Something soft has to lie between a drone's metal top deck and its battery, to stop the pack slipping and keep it off the screw heads. Positions in mm from the aircraft's centre, y rearward.

- Deck edge: 14 from the centre line for y = -34.5 to -16.5, where a 13 wide strap passes; 16.2 from y = -13 to 5, then tapering to 12.7 at y = 40.
- Deck windows: 8 wide, from y = -51 to a rear edge at -41.5 on the centre line and -39.5 at its sides; 14.6 wide, y = -36.5 to -14.5; 8.4 wide, y = -10.5 to 7.5; and one each side, x = 3.4 to 9.7, y = 10.7 to 29.2.
- Screw heads: 4.8 across and 1.3 high at (±12.3, -48) and (±12.3, -2.3); 3.8 across and 2 high at (±9.7, 37).
- Battery wires rise at the rear centre, behind y = 32.
- Landing load 20 N; outdoor use; 1,000 a year.

The tallest screw head is 2 mm, so the pad is 3 mm thick and still holds the battery clear when slightly squeezed. Closed-cell sponge rubber grips the pack and takes up no water. Over roughly 1,450 mm² the 20 N landing load is only about 14 kPa.

The pad stops short of the front and rear screws. The middle pair falls inside its length, so it has a rounded notch on each side, about 1 mm clear of the heads. It follows the deck's waist to leave the strap free, and ends ahead of the rising wires.

The sheet has an adhesive back. Foam over a window would have nothing to stick to, so the pad repeats the deck's windows, which also saves mass. It ends behind the 8 wide front one: the middle of the front edge lies at y = -40.5, which clears that window by at least 0.4 mm, where -42.3 would overhang it by 0.8 mm. Outline and windows are cut at one stroke by a steel-rule die, a cheap tool that suits a thousand a year.

CAD program (build123d, mm):

```python
"""Battery pad."""

from math import radians, sin, tan
from build123d import *

PAD_T = 3
CORNER_R = 1  # radius of each corner that gives none of its own
STRAP_WINDOW = [(0, -36.5), (7.3, -33), (7.3, -18.5), (0, -14.5)]
MIDDLE_WINDOW = [(0, -8.8), (4.2, -10.5), (4.2, 5), (0, 7.5)]
TAIL_WINDOW = [(3.4, 13.3), (8, 10.7), (9.7, 12), (8.5, 28), (6.5, 29.2), (3.4, 27)]
PAD_EDGE = [(0, -40.5), (14, -35.5), (14, -16.5), (16.2, -13, 2), (16.2, -5.8), (9, -5.8, 3), (9, 1.2, 3), (16.2, 1.2), (16.2, 5, 6), (13.3, 33.6, 2),
            (5, 33.6, 2), (0, 32)]


def whole(half):
    """A symmetric outline from its left half."""
    return half + [(-x, *rest) for x, *rest in reversed(half) if x]


def rounded_line(corners, closed=False):
    """The lines and arcs of a polyline through corners (x, y, radius)."""
    points, edges = [Vector(corner[:2]) for corner in corners], []
    for k in range(len(points)) if closed else range(1, len(points) - 1):
        at, radius = points[k], (*corners[k], CORNER_R)[2]
        back, on = (points[k - 1] - at).normalized(), (points[(k + 1) % len(points)] - at).normalized()
        half = radians(back.get_angle(on)) / 2
        edges.append(Edge.make_three_point_arc(at + back * radius / tan(half), at + (back + on).normalized() * radius * (1 / sin(half) - 1), at + on * radius / tan(half)))
    starts, ends = [arc @ 0 for arc in edges], [arc @ 1 for arc in edges]
    gaps = zip(ends, starts[1:] + starts[:1]) if closed else zip(points[:1] + ends, starts + points[-1:])
    return edges + [Edge.make_line(a, b) for a, b in gaps if (b - a).length > 1e-6]


def outline(corners):
    """A polygon with round corners."""
    if sum(a[0] * b[1] - a[1] * b[0] for a, b in zip(corners, corners[1:] + corners[:1])) < 0:
        corners = corners[::-1]
    with BuildSketch() as sketch:
        with BuildLine():
            add(rounded_line(corners, closed=True))
        make_face()
    return sketch.sketch


def symmetric(half):
    """A symmetric outline whose middle stays straight where the half ends square to the centre line."""
    ends = [end for end, beside in ((half[0], half[1]), (half[-1], half[-2])) if end[1] == beside[1]]
    return outline([corner for corner in whole(half) if corner not in ends])


def both(corners):
    """A window on the left and its twin on the right."""
    return [outline(corners), outline([(-x, *rest) for x, *rest in corners])]


def battery_windows():
    """The windows that top plate and pad share."""
    return [symmetric(STRAP_WINDOW), symmetric(MIDDLE_WINDOW), *both(TAIL_WINDOW)]


with BuildPart() as pad:
    with BuildSketch():
        add(symmetric(PAD_EDGE))
        add(battery_windows(), mode=Mode.SUBTRACT)
    extrude(amount=PAD_T)

result = pad.part
```
